Two satellite antennas give a multirotor its position and heading. Each stands on one of the frame's horizontal tubes, beside the body's cover, and this part raises it clear.

Datum: the tube's axis.
- Tube: 6061, 45 mm across with a 2 mm wall. Welding is allowed.
- Antenna: 23 mm across, 25 g, with an M12 stud 10 mm long.
- The antenna's seat must be 80 to 90 mm above the datum.
- A 3 mm lead comes up from inside the tube to the stud, and must stay protected from weather.
- The cover stands 65 mm away toward the aircraft's middle.
- Engine vibration, 5 g landings, rain.
- 100 a year.

The antenna weighs next to nothing, so the lead and the weld shape this part. A 10.2 mm bore runs right through. It is the tapping size for M12, so one drill serves both the lead's passage and the 14 mm of thread at the top.

The mast is turned from 6061 bar, 31 mm across, with its top 84 mm above the tube's axis. The chamfered rim leaves a 27 mm flat for the 23 mm antenna.

A solid foot would draw the heat away from a 2 mm tube wall. The foot is therefore bored out to 20 mm, which leaves a 5.5 mm wall where the weld runs. It is then notched to sit round the tube. The weld closes the joint, so the lead is never in the open.

CAD program (CadQuery, mm):

```python
"""Antenna mast."""

import cadquery as cq

ARM_Z = 812
WELD_GAP = 0.1
ARM_D = 45
MAST_D = 31
MAST_TOP = 896
MAST_BORE = 10.2
ANTENNA_THREAD = 12

MAST_FOOT, MAST_THREAD = 18, 14  # its foot above the tube's axis
MAST_HOLLOW = (20, 26)  # thins the foot for its weld

top = MAST_TOP - ARM_Z
hollow_d, hollow_depth = MAST_HOLLOW

mast = (
    cq.Workplane("XZ")
    .polyline([
        (MAST_BORE / 2, MAST_FOOT),
        (MAST_D / 2, MAST_FOOT),
        (MAST_D / 2, top - 2),
        (MAST_D / 2 - 2, top),
        (ANTENNA_THREAD / 2, top),
        (ANTENNA_THREAD / 2, top - MAST_THREAD),
        (MAST_BORE / 2, top - MAST_THREAD),
    ])
    .close()
    .revolve(360, (0, 0, 0), (0, 1, 0))
)
hollow = cq.Workplane("XY", origin=(0, 0, MAST_FOOT)).circle(hollow_d / 2).extrude(hollow_depth)
arm = cq.Workplane("YZ", origin=(-MAST_D, 0, WELD_GAP)).circle(ARM_D / 2).extrude(2 * MAST_D)

result = mast.cut(hollow).cut(arm)
```
